A slim brace runs beside the struts of a drone's landing leg, from a link half-way up to the mount under the deck.

- Upper end: a blind hole of 8.1 mm in an aluminium block, about 12 mm deep.
- Lower end: a through hole of 8.3 mm in a nylon link, 14 mm thick. The brace ends flush with the link's underside.
- From the floor of the upper hole to the underside of the link: 352 mm along the axis. Both holes are in line.
- Load: up to 450 N in compression when the craft stands on this leg alone.
- It is exposed to rain, grass and knocks.
- Make 120 a year, light.

A long thin strut fails by buckling, so stiffness matters more than strength. The holes allow 8 mm outside, which leaves wall and material to choose.

A drawn 6061 tube with a 1 mm wall has a second moment of 137 mm⁴. With pinned ends over 352 mm it buckles at π² x 69,000 x 137 / 352² = about 755 N, 1.7 times the load. The glued ends hold it stiffer than pins would. The plain stress is only 450 N / 22 mm² = 20 MPa.

A solid 8 mm bar would buckle at about 1,100 N, but it would weigh more than twice as much for a margin that isn't needed.

The ends are sawn square and left plain, since both are bonded in their holes. Without cross holes or threads, nothing weakens the thin wall. It is left bare, which 6061 stands outdoors.

The part in CadQuery (millimetres):

```python
"""Leg stay."""

import cadquery as cq

STAY_D = 8
STAY_L = 352

result = (
    cq.Workplane("XY")
    .circle(STAY_D / 2)
    .circle((STAY_D - 2) / 2)
    .extrude(STAY_L)
)
```
